Seat, console and floor for the cab of a 1:87 grader, seen through the windows; dark, 20,000 a year.

Datum in mm: x forward from the inside of the cab's back wall, z up from the cab floor. The floor is 12.7 long and its half width shrinks from 6.4 to 6.1 toward the front. It also rises 1.4° toward the front. Everything slides in from behind before the back is fitted.

A ring of glazing, 0.85 thick, must stand on your part at z 1.4. Inside it, x 0.95 to 11.9 and a half width of 5.2 are free, up to a ceiling at z 17.2. The steering wheel has a peg 1.2 in diameter that reaches 2.0 down from z 6.9, at x 10.2 on the middle line. There are no loads.

One moulding in black ABS gives floor, seat and console without paint or further joints. The floor mat is 11.6 mm wide and its top lies at z 1.4, where it carries the glazing's lower edge. Its underside follows the slope of the cab floor, so it thins from 1.3 to 1.0 mm toward the front, and the whole part slides in without rocking.

The seat is 5.6 mm wide with a backrest up to z 11.9. As a solid block it would sink, so it is cored from below and keeps walls of about 1.3 mm.

The console ends at z 6.9 with a 1.4 mm hole, 2 mm deep, which leaves 0.1 mm round the wheel's peg for glue. Seat and console stand upright with draft, so the mould simply opens up and down.

CAD program (OpenSCAD, mm):

```openscad
/*
Interior. Floor mat, seat and console.

Drawn where it stands in the grader: the brief's datum lies at x 11.4, z 17.6 here.
*/

$fn = 96;

DRAFT = 1;
FIT = 0.1;
PEG_HOLE = 1.4;
CAB_FRONT = [25.1, 26.3];
CAB_WALL = 1.0;
ROOF_X = [9.4, 28.8];
FLOOR_Z = 17.6;
CEILING = 34.8;
CAB_DRAFT = 1.4;  // the inside narrows toward the front
MAT_Z = 19.0;  // top of the floor mat
BACK_X = [11.4, 11.3, 10.3];
COLUMN = [21.6, 0, 24.5];  // seat of the steering wheel
EPS = 0.01;

z0 = FLOOR_Z;
z1 = MAT_Z;

// An upright block from -y to y with rounded corners; taper narrows it toward the top,
// fillet rounds the top edge. Its foot reaches EPS below z0.
module block(x0, x1, y, r, z0, z1, taper = 0, fillet = 0) {
    steps = fillet > 0 ? 16 : 0;
    // centre of the fillet, tangent to the drafted side and the top
    cr = r - (z1 - z0 - fillet) * tan(taper) - fillet / cos(taper);
    cz = z1 - fillet;
    edge = [
        for (i = [0:steps])
            let (a = steps > 0 ? taper + (90 - taper) * i / steps : 90)
                [cr + fillet * cos(a), i == steps ? z1 : cz + fillet * sin(a)]
    ];

    hull()
        for (px = [x0 + r, x1 - r], py = [-y + r, y - r])
            translate([px, py, 0])
                rotate_extrude()
                    polygon(concat([[0, z0 - EPS], [r, z0 - EPS], [r, z0]], edge, [[0, z1]]));
}

// floor mat, its underside rising toward the front with the cab
module mat() {
    intersection() {
        block(BACK_X[0] + FIT, CAB_FRONT[0] - CAB_WALL - FIT / 2, 5.8, 0.5, z0, z1);
        cab();
    }
}

module cab() {
    back = ROOF_X[0] - 1;
    front = ROOF_X[1];
    rise = (front - back) * tan(CAB_DRAFT);
    rotate([90, 0, 0])
        linear_extrude(height = 14, center = true)
            polygon([[back, z0], [front, z0 + rise], [front, CEILING], [back, CEILING]]);
}

// seat, backrest and console
module seat() {
    block(13.0, 18.4, 2.8, 0.8, z1, 23.0, taper = 2, fillet = 0.5);
}

module backrest() {
    block(13.2, 15.0, 2.5, 0.7, 22.0, 29.5, taper = DRAFT, fillet = 0.4);
}

module console() {
    block(COLUMN[0] - 1.65, COLUMN[0] + 1.65, 1.9, 0.8, z1, COLUMN[2],
          taper = DRAFT, fillet = 0.2);
}

// hollow under the seat and hole for the steering wheel
module hollow() {
    block(14.3, 17.1, 1.5, 0.5, z0, 21.7, taper = 2);
}

module peg_hole() {
    translate(COLUMN - [0, 0, 2])
        cylinder(h = 2 + EPS, d = PEG_HOLE);
}

difference() {
    union() {
        mat();
        seat();
        backrest();
        console();
    }
    hollow();
    peg_hole();
}
```
